Two hinges carry the wedge of a combat robot, and in each this plate lies between the hinge's strap and the wedge, to take blows that the strap can't. From the pin's axis and the hinge's middle, the strap's upper face lies 3 below the axis, its five M6 bolts pass at 26 down the slope (±27 sideways), 51 (0) and 76 (±22), and the three knuckles are 14 in diameter and 115 long together; a steel stop arm, 12 thick, joins the plate from below, with a tab 25 long centred 65 down and 50 to one side. A ram pushes the wedge straight at the pin with some 420 N a hinge, and more at impact; the arm brings in up to 142 N m when the wedge hits its stop. Two are needed a year, one for each hand.

In a ram the push should go from the bolts through this plate into the knuckles, and not through the strap. The plate's upper edge therefore lies 7.5 from the pin's axis, 0.5 short of the knuckles, and lands on them once the bolts give a little. It is 126 wide and so covers all three.

A thickness of 6 puts its middle plane on the pin's axis, so the push doesn't tip the hinge. Mild steel is right because the stop arm is welded in. The arm's tab stands in a slot of 12.3 × 25.3, which places it for welding and leaves 6.85 of metal at the side.

The 142 N m reaches the bolts as a couple between rows 50 apart: 2.8 kN a row. The arm stands to one side and the plate twists a little, so the bolt beside the arm takes most of its row's load. Reckoned with all 2.8 kN, an M6 bolt of 20.1 mm² sees 141 MPa, which it bears easily.

The plate is laser-cut, tumbled, and painted after welding. Its bolt pattern is symmetrical, so turning it over makes the other hand.

CAD program (CadQuery, mm):

```python
"""Backing plate. It lies on the strap's upper face, at z = 0; the pin's axis is at y = 0, z = 3, and +y runs down the slope."""

import cadquery as cq

CLEAR = {3: 3.4, 4: 4.5, 5: 5.5, 6: 6.6, 8: 9}  # clearance holes, ISO 273
SEAM = 0.5
HINGE_X = 189
KNUCKLE_D = 14
STRAP_HOLES = [(-27, 26), (27, 26), (0, 51), (-22, 76), (22, 76)]
BACKING_W, BACKING_L, BACKING_T, BACKING_R = 126, 94, 6, 5
BACKING_TOP = KNUCKLE_D / 2 + SEAM  # in a ram its edge lands on all three knuckles, in line with the pin, and spares the strap
ARM_X = 139
ARM_T = 12
TAB_Y, TAB_L, TAB_PLAY = 65, 25, 0.3  # the arm's tab stands in a slot of the backing plate

slot = (
    cq.Workplane("XY")
    .center(HINGE_X - ARM_X, TAB_Y)
    .rect(ARM_T + TAB_PLAY, TAB_L + TAB_PLAY)
    .extrude(BACKING_T)
    .edges("|Z")
    .fillet(TAB_PLAY)
)

result = (
    cq.Workplane("XY")
    .center(0, BACKING_TOP + BACKING_L / 2)
    .rect(BACKING_W, BACKING_L)
    .extrude(BACKING_T)
    .edges("|Z")
    .fillet(BACKING_R)
    .faces(">Z")
    .workplane(origin=(0, 0, 0))
    .pushPoints(STRAP_HOLES)
    .hole(CLEAR[6])
    .cut(slot)
)
```
